This is the earthed body of a 1U rack socket strip. Sizes in mm: z from its underside, y from its centre.

1. Outside 44 x 44, length 432, open on top.
2. Face plates, at pitches up to 44, 39.5 wide, 2 thick, slide in from the ends and finish flush at z 44. Below, their skirts reach y ±17. A hooked runner each side spans z 38.6 to 40.3 out to y 20.3; its toe hangs to z 36.4 from y 18.8 outward.
3. A plate bears 100 N pushed, pulled or sideways.
4. An insulating tray, 40.5 wide, slides in between z 1.4 and 19.2.
5. Each end cap has two 2.9 tapping screws at y ±19, z 22. Its spigots leave 5.3 of height free round each.
6. An M4 clinch stud (hole 4.0) sits on the centreline, 30.5 from the cord end; bond below 0.1 ohm.
7. Indoor air to 45 °C; 10,000 a year.

All the guides run the full length, so one extrusion in aluminium 6063-T6 makes them together. It is sawn, drilled for the stud and anodised with the earth seat masked.

Walls are 1.4 mm. Ledges at z 40.6 to 42 carry the plates and stop the runners from lifting out; their tips clear the skirts by 0.25 mm.

A sideways 100 N would bend 43.5 mm of one wall by about 3.3 mm, and the plate has only 2.5 mm of seat. So a rail below each ledge carries a lip, 2.2 mm high, in front of the toe. The mouth opens 0.5 mm, then the plate ties both walls together.

The screw ports are 5 mm across with a 2.3 mm bore, in which the screws form their thread. They are open over 60 degrees, so the die needs no closed hollow. Their undersides, at z 19.5, also keep the tray down. Two fine grooves run along each side.

The part in CadQuery (millimetres):

```python
"""Profile."""

from math import radians, tan
import cadquery as cq

SIZE = 44                                   # width and height, within 1U of IEC 60297
HALF = SIZE / 2
FAR_PLATE, FAR_TONGUE = 3.5, 16
SOCKET, SOCKETS = 43.5, 5
BLANK, BLANKS = 44, 4
SHORT = 14.5
CORD_TONGUE = 8
ROW_START = FAR_PLATE + FAR_TONGUE
ROW_END = ROW_START + SOCKETS * SOCKET
SHORT_START = ROW_END + BLANKS * BLANK
PROFILE_END = SHORT_START + SHORT + CORD_TONGUE
PROFILE_LENGTH = PROFILE_END - FAR_PLATE
SKIN = 2
DECK = SIZE - SKIN                          # underside of the face plates
PILOT = 2.3
WALL = 1.4
RIM_Y = 20
PORT_Y, PORT_D = 19, 5
LINE_OFFSET, LINE_DEPTH = 13.6, 0.35
STUD_X = 405
STUD_D = 4
PLAY_Y = 0.25
PLAY_Z = 0.3
SKIRT_OUT = 17
FOOT_BOTTOM = 38.6
TOE_IN, TOE_Z = 18.8, 36.4
LEDGE_Y = SKIRT_OUT + PLAY_Y
RAIL_TOP, LIP_OUT, LIP_TOP = TOE_Z - PLAY_Z, TOE_IN - PLAY_Y, FOOT_BOTTOM - PLAY_Z


def profile_half():
    half = (
        cq.Workplane("YZ")
        .polyline([(0, 0), (HALF, 0), (HALF, SIZE), (RIM_Y, SIZE), (RIM_Y, DECK), (LEDGE_Y, DECK),
                   (LEDGE_Y, DECK - WALL), (HALF - WALL, DECK - WALL), (HALF - WALL, RAIL_TOP), (LIP_OUT, RAIL_TOP),
                   (LIP_OUT, LIP_TOP), (LEDGE_Y, LIP_TOP), (LEDGE_Y, RAIL_TOP - WALL), (HALF - WALL, RAIL_TOP - WALL),
                   (HALF - WALL, WALL), (0, WALL)])
        .close()
        .extrude(PROFILE_LENGTH)
    )
    half = half.edges("|X and >Y").fillet(0.8)
    half = (
        half.edges("|X")
        .filter(lambda e: LEDGE_Y - 0.01 < e.Center().y < HALF - WALL + 0.01)
        .filter(lambda e: (round(e.Center().y, 3), round(e.Center().z, 3)) != (RIM_Y, DECK))
        .fillet(0.4)
    )

    # screw port, open over 60 degrees
    port_plane = cq.Workplane("YZ", origin=(0, PORT_Y, HALF))
    port = (
        port_plane
        .moveTo(HALF - PORT_Y, -PORT_D / 2)
        .lineTo(0, -PORT_D / 2)
        .threePointArc((-PORT_D / 2, 0), (0, PORT_D / 2))
        .lineTo(HALF - PORT_Y, PORT_D / 2)
        .close()
        .extrude(PROFILE_LENGTH)
    )
    pilot = port_plane.circle(PILOT / 2).extrude(PROFILE_LENGTH)
    opening = (
        port_plane
        .polyline([(0, 0), (-4, 4 * tan(radians(30))), (-4, -4 * tan(radians(30)))])
        .close()
        .extrude(PROFILE_LENGTH)
    )
    port = port.cut(pilot).cut(opening)

    lines = (
        cq.Workplane("YZ")
        .pushPoints([(HALF, HALF - LINE_OFFSET), (HALF, HALF + LINE_OFFSET)])
        .polygon(4, 2 * LINE_DEPTH)
        .extrude(PROFILE_LENGTH)
    )
    return half.union(port).cut(lines)


stud_hole = (
    cq.Workplane("XY", origin=(STUD_X - FAR_PLATE, 0, -WALL))
    .circle(STUD_D / 2)
    .extrude(3 * WALL)
)

result = profile_half().mirror("XZ", union=True).cut(stud_hole)
```
